A bench centrifuge of up to 1 kg needs a foot that grips a smooth, sometimes wet bench and keeps the base's underside 5 to 7 mm above it. The foot is bonded into a recess 0.5 mm deep and 9.6 mm wide in that underside, which follows an ellipse of 67.5 mm half-width and 77.5 mm half-length. Cooling air enters, and spilled liquid leaves, through slots inside the ellipse, so both must be able to pass the foot; 10,000 are needed a year.

A plain ring would grip well, but it would close off the slots inside it. I make a continuous band for bonding and stand it on separate nubs, with at least 3.8 mm between them for air and drips.

The band is 9 mm wide, which leaves 0.3 mm on each side in the recess, and 2.5 mm thick. The 34 nubs are 4 mm high. With 0.5 mm of the band in the recess, the base stands 6 mm above the bench.

Nitrile rubber grips the bench. The piece is pressed between two plates parted at the glued face. The nubs taper from 8 to 7.4 mm across and have rounded tips, so they leave the mould easily.

CAD program (CadQuery, mm):

```python
"""Foot ring, nubs down. The origin lies on the rotor's axis at the height of the bench; the ellipse's centre is 15.5 mm in front of it, toward -y."""

import math
import cadquery as cq

SKIRT_Z = 6
FOOT_RING, FOOT_Y, FOOT_W, FOOT_RECESS, NUB_D, NUB_H = (67.5, 77.5), -15.5, 9, 0.5, 8, 4
NUBS = [a + half for half in (0, 180) for a in [11.25 * k for k in range(-4, 5)] + [58.5 + 9 * k for k in range(8)]]


def make_foot_ring():
    ring = (
        cq.Workplane("XY", origin=(0, FOOT_Y, NUB_H))
        .ellipse(*[r + FOOT_W / 2 for r in FOOT_RING])
        .ellipse(*[r - FOOT_W / 2 for r in FOOT_RING])
        .extrude(SKIRT_Z + FOOT_RECESS - NUB_H)
    )
    nub = (
        cq.Workplane(obj=cq.Solid.makeCone(NUB_D / 2 - 0.3, NUB_D / 2, NUB_H))
        .faces("<Z")
        .edges()
        .fillet(0.6)
        .val()
    )
    nubs = (
        cq.Workplane("XY")
        .pushPoints([(FOOT_RING[0] * math.sin(a), FOOT_Y - FOOT_RING[1] * math.cos(a)) for a in map(math.radians, NUBS)])
        .eachpoint(lambda loc: nub.moved(loc))
    )
    return ring.union(nubs)


result = make_foot_ring()
```
